A pair of angular-contact bearings, 28 mm outside, locates a ball screw that pushes with up to 540 N either way, and this part must keep their outer rings clamped in the block. Nominally the rings end 1.5 mm inside the block's outer face, but each bearing may be 0.25 mm narrow. The block has four M4 threads on a 39 mm circle; a 22 mm lock nut turns on the screw from 3 mm outside that face outward, and the bearings' seals and inner rings lie within 22.9 mm. A motor mount with a 50 mm bore must be centred on the same part, over at least 5 mm. The place is dry and enclosed, and the robot maker needs 1,000 a year.

If the flange touched the block first, the rings would be loose. I make the nose 2.2 mm long against a 1.5 mm recess, so the flange stands 0.7 mm off. With both bearings narrow, the rings sit 0.5 mm deeper and 0.2 mm of gap is left. The screws still clamp the rings.

The flange therefore bridges from the nose to the screws and has to be stiff. I use C45 steel, 6 mm thick. The 23 mm bore keeps the nose on the outer ring alone and leaves 0.5 mm round the lock nut.

The nose is 27.98 mm across and finds its centre in the block's bore. The 49.98 mm rim then centres the motor mount. Both diameters and the bore share one axis, so turning is the natural process. Four 4.5 mm holes follow, and blackening protects the steel without building up on the fits.

The model, in FreeCAD:

```python
"""X retainer.

z points out of the block, from the flange's inner face, which nominally stands 0.7 mm outside the block's outer face.
"""

import math
import FreeCAD as App
import Part
from FreeCAD import Vector

UP = Vector(0, 0, 1)
CLEAR = {3: 3.4, 4: 4.5, 5: 5.5, 6: 6.6, 8: 9}
LEAD_IN = 0.5
PILOT_PLAY = 0.02  # comes off the shaft of each pilot


def circle_of(diameter, angles):
    return [(diameter / 2 * math.cos(math.radians(a)), diameter / 2 * math.sin(math.radians(a))) for a in angles]


BEARING_AT = 1.5
RETAINER_T = 6
RETAINER_GAP = 0.7  # under its flange, so that its screws clamp the outer rings of a matched pair (ISO 492), which may be 0.25 narrow each
RETAINER_EDGE = 0.3
bearing = dict(d=28, shoulder=23)
retainer = dict(d=50, pcd=39, screw=4)
retainer_holes = circle_of(retainer["pcd"], (0, 90, 180, 270))


def retainer_profile():
    bore, spigot, rim, c = bearing["shoulder"] / 2, (bearing["d"] - PILOT_PLAY) / 2, (retainer["d"] - PILOT_PLAY) / 2, RETAINER_EDGE
    nose = -BEARING_AT - RETAINER_GAP
    return [(bore, nose), (spigot - c, nose), (spigot, nose + c), (spigot, 0), (rim, 0), (rim, RETAINER_T - LEAD_IN), (rim - LEAD_IN, RETAINER_T), (bore, RETAINER_T)]


points = [Vector(r, 0, z) for r, z in retainer_profile()]
profile = Part.Face(Part.makePolygon(points + points[:1]))
ring = profile.revolve(Vector(0, 0, 0), UP, 360)

holes = [Part.makeCylinder(CLEAR[retainer["screw"]] / 2, RETAINER_T + 2, Vector(x, y, -1), UP) for x, y in retainer_holes]
ring = ring.cut(holes)

result = ring
Part.show(result)
```
